At the lower end of a spring balancer, an eye ties the pull rod to a fixed pin on the robot's frame and swings about it through some 158°. From the pin's axis, the eye holds a sealed roller bearing 80 mm across and 40 mm wide, with a grease groove round its middle, and the rod, 40 mm thick, ends 56 mm away, in line with the bearing's mid-plane. The pull reaches 14.4 kN. A machined face 136 mm across lies only 3 mm beside the bearing with rough iron round it, so the eye and its joint to the rod must keep within 68 mm of the axis. With the balancer at its shortest, its end comes down round the rod to 67 mm from the axis, and two screw heads in it, 34 mm out from the rod's middle on either side in the bearing's mid-plane, to 61 mm. There is clay dust about, and 300 are needed a year.

The pull is modest for the bearing's size, so room and joining decide the shape. A ring of 54 mm radius leaves 14 mm of wall round the bearing: 14,400 / (2 × 14 × 40) = 13 MPa. Mild steel is ample, and it welds well to the rod.

The outline runs by straight flanks into a foot 54 mm wide across its flat, which gives the weld a 7 mm ledge on either side of the rod. The foot's corners lie 62.5 mm from the pin's axis. With 7 mm legs the weld ends 63 mm along the rod from the axis, and at the rod's flanks √(63² + 20²) = 66 mm from it, so it has 2 mm before it would leave the machined face. It stays 4 mm short of the balancer's end, and passes the screw heads by 5 mm.

The eye is flame-cut from 40 mm plate, as wide as the bearing, and only its bore is milled, to 79.96 mm, so that the outer ring is pressed in. The bore is finished after the eye is welded to the rod, as the weld lies only 16 mm from it and would draw it out of round. An M8x1 thread for a grease nipple, with a drilling at mid-width, feeds the bearing's groove.

The model, in build123d:

```python
"""Rod eye, drawn with the rod downward, toward -y: z is the pin's axis, and the plate's faces lie at z = 0 and 40."""

import math
from collections import namedtuple
from build123d import *

Drill = namedtuple("Drill", "places d depth")
Ream = namedtuple("Ream", "places d depth")
Tap = namedtuple("Tap", "places d depth fine", defaults=(0,))  # fine: the pitch, if it is not coarse
Sink = namedtuple("Sink", "places d depth")  # counterbore
Seat = namedtuple("Seat", "floor d height cored mouth spigot register", defaults=(0, 0, 0, False))
Trench = namedtuple("Trench", "places d length depth")  # a milled groove d wide, from an edge along x
Pocket = namedtuple("Pocket", "places d length depth")  # milled, d wide and along x, round the middle of its mouth
Undercut = namedtuple("Undercut", "places d length depth")  # the wide part of a T-slot, likewise
Bearing = namedtuple("Bearing", "bore od width")
PITCH = {3: 0.5, 4: 0.7, 5: 0.8, 6: 1, 8: 1.25, 10: 1.5, 12: 1.75, 16: 2, 20: 2.5}


def up(z, x=0, y=0):
    return Location((x, y, z))


def facing(point, normal, x_dir):
    return Plane(point, x_dir=x_dir, z_dir=normal).location


def polar(r, angle, about=(0, 0)):
    return about[0] + r * math.cos(math.radians(angle)), about[1] + r * math.sin(math.radians(angle))


def heading(a, b):
    return math.degrees(math.atan2(b[1] - a[1], b[0] - a[0]))


def box_corners(x0, x1, y0, y1, r):
    return [(x0, y0, r), (x1, y0, r), (x1, y1, r), (x0, y1, r)]


LEAD_IN = 0.8
TRENCH_R = 8  # in the closed end of a milled groove
EYE_BEARING = Bearing(50, 80, 40)  # ISO 15: NNF 5010
EYE_GRIP = 0.04
NIPPLE_D = 8
NIPPLE_PITCH = 1


def nipple_cuts(places, length):
    """Threads for grease nipples, and the drillings from them to the bearings."""
    return [Drill(places, NIPPLE_D - NIPPLE_PITCH, length), Tap(places, NIPPLE_D, 8, NIPPLE_PITCH)]


def outward(r, angle, z, about=(0, 0)):
    return facing((*polar(r, angle, about), z), (*polar(1, angle), 0), (0, 0, 1))


EYE_RIM = 54
ROD_EYE = (EYE_RIM, 56, 60)
EYE_NIPPLE = outward(EYE_RIM, 30, EYE_BEARING.width / 2)
EYE_CUTS = [Seat(up(-1), EYE_BEARING.od - EYE_GRIP, EYE_BEARING.width + 1, EYE_BEARING.od - 5, EYE_BEARING.width + 1), *nipple_cuts([EYE_NIPPLE], 16)]


def rounded(corners):
    """A face through corners (x, y, radius)."""
    with BuildSketch() as sketch:
        Polygon(*[c[:2] for c in corners], align=None)
        for x, y, r in corners:
            if r:
                fillet(sketch.vertices().sort_by_distance((x, y, 0))[0], r)
    face = sketch.face()
    return face if face.normal_at().Z > 0 else -face


def wrapped(circles):
    """A face whose edge runs anticlockwise from circle to circle (x, y, radius) like a belt; a negative radius is a hollow."""
    runs = []
    for (*a, ra), (*b, rb) in zip(circles, circles[1:] + circles[:1]):
        normal = heading(a, b) - math.degrees(math.acos((ra - rb) / math.dist(a, b)))
        runs.append((Vector(polar(ra, normal, a)), Vector(polar(rb, normal, b))))
    with BuildSketch() as sketch:
        with BuildLine():
            for (start, end), (after, _) in zip(runs, runs[1:] + runs[:1]):
                Line(start, end)
                TangentArc(end, after, tangent=end - start)
        make_face()
    return sketch.face()


def prism(face, z0, z1, at=Location()):
    return Solid.extrude(face, (0, 0, z1 - z0)).moved(at * up(z0))


def lathed(points):
    return Solid.revolve(Face(Wire.make_polygon([(r, 0, z) for r, z in points])), 360, Axis.Z)


def pilot(hole):
    """Diameter and depth of the drill that starts a hole."""
    if isinstance(hole, Tap):
        pitch = hole.fine or PITCH[hole.d]
        return round(hole.d - pitch, 2), hole.depth + 2 * pitch
    return (hole.d - (0.25 if hole.d > 13 else 0.15), hole.depth + 1) if isinstance(hole, Ream) else (hole.d, hole.depth)


def cutters(features):
    """What machining takes away for a list of seats, grooves and holes."""
    tools = []
    for f in features:
        r = f.d / 2
        if isinstance(f, Seat):
            wall = [(r, f.mouth - LEAD_IN), (r + LEAD_IN + 0.2, f.mouth + 0.2)] if f.mouth else [(r, f.height)]
            tools.append(lathed([(f.spigot / 2, 0), (r, 0), *wall, (f.spigot / 2, wall[-1][1])]).moved(f.floor))
            continue
        if isinstance(f, Trench):
            tools += [prism(rounded(box_corners(-2 * TRENCH_R, f.length, -r, r, TRENCH_R)), -f.depth, 1, p) for p in f.places]
            continue
        if isinstance(f, (Pocket, Undercut)):
            tools += [prism(oblong(f.length, f.d, TRENCH_R), -f.depth, int(isinstance(f, Pocket)), p) for p in f.places]
            continue
        d, depth = pilot(f)
        step = [(d / 2, -f.depth), (d / 2, -depth)] if d < f.d else []
        point = 0 if isinstance(f, Sink) else 0.3 * d
        tool = lathed([(0, 1), (r, 1), (r, -f.depth), *step, (0, -depth - point)])
        tools += [tool.moved(p) for p in f.places]
    return tools


def plate(face, thickness, windows=(), cuts=()):
    with BuildPart() as piece:
        with BuildSketch():
            add(face)
            for window in windows:
                add(window, mode=Mode.SUBTRACT)
        extrude(amount=thickness)
        if cuts:
            add(cutters(cuts), mode=Mode.SUBTRACT)
    return piece.part


def oblong(w, h, r, at=(0, 0)):
    return rounded(box_corners(at[0] - w / 2, at[0] + w / 2, at[1] - h / 2, at[1] + h / 2, r))


def lug_eye(r, reach, foot):
    return plate(wrapped([(0, 0, r), (3 - foot / 2, 3 - reach, 3), (foot / 2 - 3, 3 - reach, 3)]), EYE_BEARING.width, cuts=EYE_CUTS)


result = lug_eye(*ROD_EYE)
```
